A hand dial on top of a mower sets the cut from 20 to 60 mm in nine positions 36 degrees apart. Heights are from the level deck. Angles run anticlockwise from the mower's left, seen from above, with the dial at 45 mm; 60 mm lies 108 degrees anticlockwise and 20 mm 180 degrees clockwise.
- Shaft: 10.8 mm across with two flats 8 mm apart, facing 0 and 180 degrees, from 6 to 18 mm. Its end takes a 4.2 screw.
- Two sprung 5 mm balls at 0 and 180 degrees, radius 19; centres at 3.0 mm, and they can sink 1.5.
- A fixed stop from 202.5 to 265.5 degrees, radius 26.4 to 28.6, up to 7.3 mm high, must end the turn both ways.
- Scale marks start at radius 35.5 and stay visible; their ring is 3.5 mm high.
- A pointer cap, 44.8 across and 5.7 high, sits on top and hides the screw.
- Up to 1 N m, wet hands, sun. 30,000 a year.

Wet fingers have to turn it, so I go nearly as wide as the scale allows: 67 mm, with 40 grip ribs. At 1 N m that asks 15 N from each side of the hand. ASA keeps its colour in the sun, and all shapes draw straight up and down in a simple mould.

The dial is a hollow shell that clears the scale ring by 0.8 mm. A central boss takes the shaft's flats over their full 12 mm, and a screw through the top holds it down. A recess 45 mm across takes the cap.

Underneath, a round track at radius 19 has ten notches 36 degrees apart, so both balls drop in together at each step. Notches are V-shaped and a ball enters 1.2 mm, within its travel.

The fixed stop leaves 297 degrees free and the range needs 288. The remaining 9 degrees give the stop rib its thickness: 4.3 mm at that radius. It stands at 90 degrees, so it meets the stop at exactly 20 and 60.

CAD program (CadQuery, mm):

```python
"""Height dial, set at 45 mm. The level deck lies at z = 210, and x points to the mower's left."""

from math import radians, sqrt, tan
import cadquery as cq

CLEAR = {2.2: 2.4, 2.9: 3.2, 3: 3.4, 3.5: 3.9, 4: 4.5, 4.2: 4.6, 4.8: 5.3, 6.3: 6.8}


def pin(d, root, tip, draft=0.6):
    """A round boss or cored hole, d across at its tip and wider toward its root."""
    length = abs(root - tip)
    way = cq.Vector(0, 0, 1 if root > tip else -1)
    return cq.Workplane(obj=cq.Solid.makeCone(d / 2, d / 2 + length * tan(radians(draft)), length, cq.Vector(0, 0, tip), way))


def turned(profile):
    """The (r, z) profile revolved about z."""
    return cq.Workplane("XZ").polyline(profile).close().revolve(360, (0, 0, 0), (0, 1, 0))


DETENT_R = 19
BALL_D = 5
SHAFT_D = 11
DIAL_STEP = 36
FLATS_Z, FLATS_AF = (216, 228), 8


def flats(grow=0.0):
    radius = SHAFT_D / 2 - 0.1 + grow
    x = FLATS_AF / 2 + grow
    y = sqrt(radius ** 2 - x ** 2)
    return (
        cq.Workplane("XY", origin=(0, 0, FLATS_Z[0]))
        .moveTo(x, -y)
        .lineTo(x, y)
        .threePointArc((0, radius), (-x, y))
        .lineTo(-x, -y)
        .threePointArc((0, -radius), (x, -y))
        .close()
    )


DIAL_D, DIAL_Z, DIAL_RIBS, CAP_D, CAP_FLOOR_Z = 67, (214.3, 235.5), 40, 45, 230.5
NOTCH_DEPTH = 1.2
STOP_RIB_ANGLE = 90
STOP_RIB_T = 4.3
BALL_Z = DIAL_Z[0] + NOTCH_DEPTH - BALL_D / 2

low, high = DIAL_Z
r, cap = DIAL_D / 2, CAP_D / 2
part = turned([
    (0, FLATS_Z[1]), (cap + 2.2, FLATS_Z[1]), (cap + 2.3, high - 2.6), (r - 4, high - 3.4),
    (r - 3.4, low), (r - 0.7, low), (r - 1.2, high - 3), (r - 3, high - 1), (cap + 1, high),
    (cap + 0.1, high - 0.4), (cap, CAP_FLOOR_Z + 2.8), (cap, CAP_FLOOR_Z), (0, CAP_FLOOR_Z),
])
rib = (
    cq.Workplane("XY", origin=(0, 0, low))
    .polyline([(-0.6, -1.9), (1.6, -1.1), (1.6, 1.1), (-0.6, 1.9)])
    .close()
    .extrude(high - 3 - low, taper=1)
    .val()
)
part = part.union(
    cq.Workplane("XY").polarArray(r - 1.6, 0, 360, DIAL_RIBS).eachpoint(lambda loc: rib.moved(loc))
)
part = part.union(pin(15, FLATS_Z[1] + 1, FLATS_Z[0]))
part = part.cut(flats(0.08).extrude(FLATS_Z[1] - FLATS_Z[0], taper=0.5))
part = part.cut(pin(CLEAR[4.2], CAP_FLOOR_Z + 1, FLATS_Z[1] - 1))

# detent track with a notch at each step, and the rib that ends the turn
part = part.union(turned([
    (DETENT_R - 1.2, low), (DETENT_R + 1.2, low),
    (DETENT_R + 1.4, FLATS_Z[1] + 1), (DETENT_R - 1.4, FLATS_Z[1] + 1),
]))
apex = BALL_Z + BALL_D / 2 * 2 ** 0.5
notch = (
    cq.Workplane("YZ", origin=(DETENT_R - 3, 0, 0))
    .polyline([(0, apex), (low - 1 - apex, low - 1), (apex - low + 1, low - 1)])
    .close()
    .extrude(6)
    .val()
)
part = part.cut(
    cq.Workplane("XY").polarArray(0, 0, 360, 360 // DIAL_STEP).eachpoint(lambda loc: notch.moved(loc))
)
stop_rib = (
    cq.Workplane(cq.Plane(((26 + r - 2.5) / 2, 0, high - 2.5), (1, 0, 0), (0, 0, -1)))
    .rect(r - 2.5 - 26, STOP_RIB_T)
    .extrude(high - 2.5 - low, taper=0.5)
    .rotate((0, 0, 0), (0, 0, 1), STOP_RIB_ANGLE)
)
part = part.union(stop_rib)

result = part
```
